Behind a motor's stator, one piece holds the rear bearing and carries the encoder. Distances run rearward from the stator's rear face; x and y are from the axis, seen from the output end, y up.

- Stator: 56.6 mm across, its corners hollowed for the motor's mounting screws, which pass at x and y ±23.57; bore 35 mm; four M3 tie screws arrive at (25.6, 16.4) and every quarter turn, reaching 6.2 mm in
- Rotor: ends 2.2 mm ahead of the face
- Bearing: 26 x 8 mm, from -0.2 to 7.8; 38 N across, 58 N rearward
- Shaft behind it: 8.5 mm
- Coil ends and solder tails: to 8.4, within 50.8 mm across flats and round a free bore of 37.4 mm; a wiring tab 13 mm wide rises to y 27.45
- Encoder board: at 20, two M2.5 screws at x ±19.5
- Encoder cover: meets at 14; M3 screws at (24.9, -16.1) and every quarter turn; 2.2 mm pins, 1.5 mm long, at (25.6, 16.4) and opposite
- Cable block: on a plane at y 27.8; M2.5 screws at x ±12.2, 9 back
- 20,000 a year

So many mounting points on one body suit a casting: A380, die-cast, then turned inside, milled on top, drilled and tapped.

One set of turned faces ties the bearing to the stator. The spigot is 34.97 mm across and 1.8 mm long, which leaves 0.4 mm to the rotor. The bearing seat is 26.01 mm, and its shoulder at 7.8 mm takes the rearward push.

Round the bearing boss, an octagonal room 10.5 mm deep clears the solder tails by 2.1 mm. A notch in the top wall, 13.6 mm wide at its narrow end, lets the wiring tab out.

The tie threads are 8 mm deep, so the screws engage over twice their diameter without bottoming. Two cast posts, 6 mm high, bring the encoder board to its plane. The 2.5 mm pin holes give the cover 0.15 mm of play a side, which keeps both halves of the cable block's seat in line.

The model, in build123d:

```python
"""Rear cap. z runs along the shaft toward the output end; the stator's rear face lies at z = -62, and rearward is -z."""

import math
from functools import cache
from build123d import *

FLANGE = 57.2
SHAFT_HOLE_D = 9.5
BODY = 56.6
RELIEF_AT = 19.2  # the hollow corners clear the mounting screws
RELIEF_R = 4.4
LOBE_R = 2.2
TIE_AT = (25.6, 16.4)
END_AT = (24.9, 16.1)  # screws of the encoder cover
FRONT_L = 11
STACK_L = 51
REAR_L = 14
MOTOR_L = 96
STOCK = 0.4  # left on cast faces that are machined
DRAFT_IN = 2.5
DRAFT_LONG = 1  # on the rear cap and the encoder cover
ROOM_AF = 51.9  # octagonal room for the coil ends
ROOM_R, CAST_R = 2, 0.6
REAR_ROOM_DEEP = 10.5
SPIGOT_D = 34.97  # registers in the stator's bore
SPIGOT_H = 1.8
SPIGOT_RELIEF = 0.3
LEAD_IN, SMALL_LEAD = 0.4, 0.3
NOSE_R = 0.4  # turned inside corners
BEARING_W = 8
SEAT_D = 26.01  # H7; the rear outer ring lies on its shoulder and takes a push on the shaft, the front one slides
SHOULDER_D = 21
SHOULDER_DEEP = 0.6
REAR_BODY = 56.8
LEAD_NOTCH_W = 13.6
POST_D, POST_H, POST_PITCH = 6, 6, 39  # carry the encoder board
TIE_TAP_DEEP = 8
END_TAP_DEEP = 7
POST_TAP_DEEP = 6
TAP_RUN = 1.5  # drilled beyond a blind thread
CORE_D = {2.5: 2.05, 3: 2.5}  # tap drills
SHOE_AT = 19.5  # back of the pole shoes
COLLAR_L = 2
ROTOR_GAP_Z = 0.4  # from the cores to the rear cap's spigot
END_PIN_HOLE_D, END_PIN_DEEP = 2.5, 2  # in the rear cap
SEAT_Y = 27.8  # machined top of rear cap and encoder cover
BLOCK_Z = -81
BLOCK_SCREWS = (24.4, 20)
STACK_TOP = -FRONT_L
STACK_END = STACK_TOP - STACK_L
REAR_Z = STACK_END - REAR_L
ROTOR_END = STACK_END + SPIGOT_H + ROTOR_GAP_Z
REAR_SEAT_Z = ROTOR_END - COLLAR_L - BEARING_W
READER_Z = REAR_Z - POST_H
TIE_HOLES = [(TIE_AT[0], TIE_AT[1]), (-TIE_AT[1], TIE_AT[0]), (-TIE_AT[0], -TIE_AT[1]), (TIE_AT[1], -TIE_AT[0])]
END_HOLES = [(END_AT[0], -END_AT[1]), (END_AT[1], END_AT[0]), (-END_AT[0], END_AT[1]), (-END_AT[1], -END_AT[0])]
END_PINS = TIE_HOLES[::2]
POSTS = [(side * POST_PITCH / 2, 0) for side in (-1, 1)]
BLOCK_HOLES = [(a * BLOCK_SCREWS[0] / 2, BLOCK_Z + b * BLOCK_SCREWS[1] / 2) for b in (1, -1) for a in (-1, 1)]
TOP = (Align.CENTER, Align.CENTER, Align.MAX)


def turned(point, angle):
    """A point of the plane turned about the origin; a corner radius after it is kept."""
    c, s = math.cos(math.radians(angle)), math.sin(math.radians(angle))
    return (point[0] * c - point[1] * s, point[0] * s + point[1] * c, *point[2:])


def bent(points, radii):
    """Lines and arcs through the points; the first and the last are ends."""
    points, edges = [Vector(p) for p in points], []
    here = points[0]
    for before, corner, after, radius in zip(points, points[1:], points[2:], radii):
        a, b = (before - corner).normalized(), (after - corner).normalized()
        half = math.radians(a.get_angle(b)) / 2
        start = corner + a * (radius / math.tan(half))
        if (start - here).length > 1e-6:
            edges.append(Edge.make_line(here, start))
        here = corner + b * (radius / math.tan(half))
        if radius:
            edges.append(Edge.make_three_point_arc(start, corner + (a + b).normalized() * (radius / math.sin(half) - radius), here))
    return edges + ([Edge.make_line(here, points[-1])] if (points[-1] - here).length > 1e-6 else [])


def outline(corners):
    """A face from corners (x, y) or (x, y, radius)."""
    points = [Vector(c[0], c[1]) for c in corners]
    radii = [c[2] if len(c) > 2 else 0 for c in corners]
    edges = bent([points[-1], *points, points[0]], radii)
    a, b = edges[-1] @ 0, edges[0] @ 1
    face = Face(Wire(edges[1:-1] + ([Edge.make_line(a, b)] if (a - b).length > 1e-6 else [])))
    return face if face.normal_at().Z > 0 else -face


def octagon(across, radius=0):
    return [turned((across / 2, across / 2 * math.tan(math.pi / 8), radius), 45 * k) for k in range(8)]


def rectangle(x0, x1, y0, y1, radius=0):
    return [(x0, y0, radius), (x1, y0, radius), (x1, y1, radius), (x0, y1, radius)]


def lean(height, draft):
    return abs(height) * math.tan(math.radians(draft))


def block(x0, x1, y0, y1, z0, z1):
    return Solid.make_box(x1 - x0, y1 - y0, z1 - z0, Plane((x0, y0, z0)))


def drafted(face, z0, z1, draft):
    """The face, laid at z0 and drawn to z1, narrowing on its way."""
    with BuildPart(mode=Mode.PRIVATE) as prism:
        with BuildSketch(Plane.XY.offset(z0)):
            add(face)
        extrude(amount=z1 - z0, taper=draft)
    return prism.part


def spun(corners):
    """The solid of a section of (radius, z) corners about the z axis."""
    return Solid.revolve(Plane.XZ * outline(corners), 360, Axis.Z)


def tapped(size, deep):
    """A blind tapped hole from z = 0 downward, with the drill's point."""
    core = CORE_D[size] / 2
    return spun([(0, 0), (size / 2, 0), (size / 2, -deep), (core, -deep), (core, -deep - TAP_RUN), (0, -deep - TAP_RUN - 0.6 * core)])


def body_corners(size=BODY):
    half = size / 2
    return [turned(c, 90 * k) for k in range(4) for c in ((half, RELIEF_AT, LOBE_R), (RELIEF_AT, RELIEF_AT, RELIEF_R), (RELIEF_AT, half, LOBE_R))]


def boss_section(face_z, floor_z, seat_z, way):
    """The cast bearing boss of a cap; way is +1 where it points to +z."""
    tip = face_z + way * (SPIGOT_H + STOCK)
    outer, inner = SPIGOT_D / 2 + STOCK, SEAT_D / 2 - STOCK
    foot, sunk = outer + lean(tip - floor_z, DRAFT_IN), floor_z - way * CAST_R
    boss = [(0, sunk), (foot + 2 * CAST_R, sunk), (foot + 2 * CAST_R, floor_z), (foot, floor_z, CAST_R), (outer, tip), (0, tip)]
    floor = seat_z + way * STOCK
    pocket = [(0, tip), (inner, tip), (inner - lean(tip - floor, DRAFT_IN), floor, CAST_R), (0, floor)]
    return boss, pocket


def room(rim, floor, draft=DRAFT_IN):
    """The octagonal hollow of a casting, with a round edge at its floor."""
    with BuildPart(mode=Mode.PRIVATE) as hollow:
        add(drafted(outline(octagon(ROOM_AF, ROOM_R)), rim, floor, draft))
        fillet(hollow.edges().group_by(Axis.Z)[-1 if floor > rim else 0], CAST_R)
    return hollow.part


def register_cuts(face_z, seat_z, way):
    """What the lathe takes from the inside of a cap: the rim's face, the spigot, the bearing seat and the shaft's hole."""
    spigot, seat, tip, air = SPIGOT_D / 2, SEAT_D / 2, face_z + way * SPIGOT_H, face_z + way * 5
    foot, shoulder, through = face_z - way * SPIGOT_RELIEF, seat_z - way * SHOULDER_DEEP, seat_z - way * 8
    return [(0, air), (FLANGE, air), (FLANGE, face_z), (spigot + 6, face_z), (spigot + 3, foot), (spigot, foot, NOSE_R), (spigot, tip - way * SMALL_LEAD), (spigot - SMALL_LEAD, tip),
            (seat + LEAD_IN, tip), (seat, tip - way * LEAD_IN), (seat, seat_z, 0.2), (SHOULDER_D / 2, seat_z), (SHOULDER_D / 2, shoulder), (SHAFT_HOLE_D / 2, shoulder), (SHAFT_HOLE_D / 2, through), (0, through)]


@cache
def rear_cap_casting():
    rim, floor = STACK_END + STOCK, STACK_END - REAR_ROOM_DEEP
    boss, pocket = boss_section(STACK_END, floor, REAR_SEAT_Z, 1)
    with BuildPart() as cap:
        add(drafted(outline(body_corners(REAR_BODY)), REAR_Z, rim, DRAFT_LONG))
        add(room(rim, floor), mode=Mode.SUBTRACT)
        add(spun(boss))
        add(spun(pocket), mode=Mode.SUBTRACT)
        add(drafted(outline(rectangle(-LEAD_NOTCH_W / 2, LEAD_NOTCH_W / 2, SHOE_AT + 3, BODY, 1)), floor, rim + 1, -DRAFT_IN), mode=Mode.SUBTRACT)
        with Locations(*[(x, y, REAR_Z) for x, y in POSTS]):
            Cone(POST_D / 2, POST_D / 2 + lean(POST_H, DRAFT_IN), POST_H, align=TOP)
    return cap.part


def block_seat(holes):
    """The machined top that the cable block is screwed to, as the solids that it takes away."""
    return [block(-BODY, BODY, SEAT_Y, BODY, -MOTOR_L - 1, STACK_END + 1), *[Solid.make_cylinder(1.25, 7, Plane((x, SEAT_Y, z), z_dir=(0, -1, 0))) for x, z in holes]]


with BuildPart() as cap:
    add(rear_cap_casting())
    add(spun(register_cuts(STACK_END, REAR_SEAT_Z, 1)), mode=Mode.SUBTRACT)
    add(block_seat(BLOCK_HOLES[:2]), mode=Mode.SUBTRACT)
    with Locations(*[(x, y, STACK_END) for x, y in TIE_HOLES]):
        add(tapped(3, TIE_TAP_DEEP), mode=Mode.SUBTRACT)
    with Locations(*[Location((x, y, REAR_Z), (180, 0, 0)) for x, y in END_HOLES]):
        add(tapped(3, END_TAP_DEEP), mode=Mode.SUBTRACT)
    with Locations(*[Location((x, y, READER_Z), (180, 0, 0)) for x, y in POSTS]):
        add(tapped(2.5, POST_TAP_DEEP), mode=Mode.SUBTRACT)
    with Locations(*[(x, y, REAR_Z) for x, y in END_PINS]):
        r = END_PIN_HOLE_D / 2
        add(spun([(0, 0), (r, 0), (r, END_PIN_DEEP), (0, END_PIN_DEEP + 0.6 * r)]), mode=Mode.SUBTRACT)

result = cap.part
```
